- The air cylinder of a small shut-off valve at a glue needle. It also clamps the valve to its holder.
- Datum: its lower rim, which presses on the holder's ring, 14.1 mm in bore.
- The valve body's M14 × 1 external thread rises from the ring and ends 6 mm above the datum.
- The piston is 12.5 mm nominal and 7 mm long, with one O-ring. At rest its top is 30 mm up, against the barrel's roof. Air from above drives it 2.8 mm down.
- A return spring, 11.8 mm outside, stands under the piston on the valve body. This space must breathe.
- Air arrives at the top through an M5 fitting with a 4 mm thread, at up to 7 bar.
- It is taken off for service with a spanner. 300 a year.

Everything here is round and on one axis, so I turn it from 6061 bar, 38 mm long and 16 mm across. Hard anodising protects the bore from the moving O-ring.

The M14 × 1 thread is 7.5 mm long, enough for the 6 mm of body thread. From 10 to 11.5 mm up, the inside narrows from 13 to 12.5 mm and leads the O-ring in. The bore then runs to the roof at 30 mm. Above it, 8 mm of metal take the M5 fitting.

A 1.5 mm vent, 8.75 mm up, lets the spring's space breathe; in use the O-ring stays above it. But the O-ring crosses the vent each time the barrel goes on or comes off. The ring is about 12.8 mm across on its piston: in the 12.5 mm bore it would be squeezed by 0.15 mm a side, and the hole's inner edge could nick it. So the vent lies below the taper, where the inside is 13 mm wide and the ring has about 0.1 mm to spare all round. It is drilled before the inside is bored to size, so that no burr stands in the ring's way.

At 7 bar, the wall sees 0.7 × 6.25 / 1.2 = 3.6 MPa at the roof, where the outer taper leaves 1.2 mm, and the thread holds 86 N. The outside tapers to 12 mm at the top, where two flats, 11 mm apart, take the spanner.

The model, in OpenSCAD:

```openscad
// Valve barrel. z = 0 is the needle's tip; the lower rim, the brief's datum, lies at z = 85.

$fn = 96;
eps = 0.01;

FINE = 1;  // pitch of every fine thread

VALVE_THREAD = 14;
RING_Z = [77, 85];
BODY_TOP = 91;
VALVE_BORE = 12.5;
VALVE_ROOF = 115;
VALVE_TOP = 123;
VALVE_FLATS = 11;
VALVE_FLATS_Z = 117;

// profiles as [diameter, z]
VALVE_BARREL_OUT = [
    [15.4, RING_Z[1]],
    [16, RING_Z[1] + 0.3],
    [16, 112],
    [12, VALVE_TOP]
];
VALVE_BARREL_IN = [
    [VALVE_THREAD, RING_Z[1] - eps],
    [VALVE_THREAD, BODY_TOP + 1.5],
    [VALVE_THREAD - FINE, BODY_TOP + 1.5],
    [VALVE_THREAD - FINE, 95],
    [VALVE_BORE, 96.5],
    [VALVE_BORE, VALVE_ROOF],
    [5, VALVE_ROOF],
    [5, VALVE_TOP + eps]
];

// between thread and taper, where the O-ring passes it unsqueezed
VENT_POS = [0, 8, 93.75];
VENT_D = 1.5;
VENT_DEPTH = 2.5;

module turned(profile) {
    rotate_extrude()
        polygon(concat(
            [[0, profile[0][1]]],
            [for (p = profile) [p[0] / 2, p[1]]],
            [[0, profile[len(profile) - 1][1]]]
        ));
}

module vent() {
    translate(VENT_POS)
        rotate([-90, 0, 0])
            translate([0, 0, -VENT_DEPTH])
                cylinder(d = VENT_D, h = VENT_DEPTH + eps);
}

module flats() {
    for (a = [90, 270])
        rotate(a)
            translate([VALVE_FLATS / 2, -VALVE_FLATS, VALVE_FLATS_Z])
                cube([VALVE_FLATS, 2 * VALVE_FLATS, VALVE_TOP - VALVE_FLATS_Z + eps]);
}

difference() {
    turned(VALVE_BARREL_OUT);
    turned(VALVE_BARREL_IN);
    vent();
    flats();
}
```
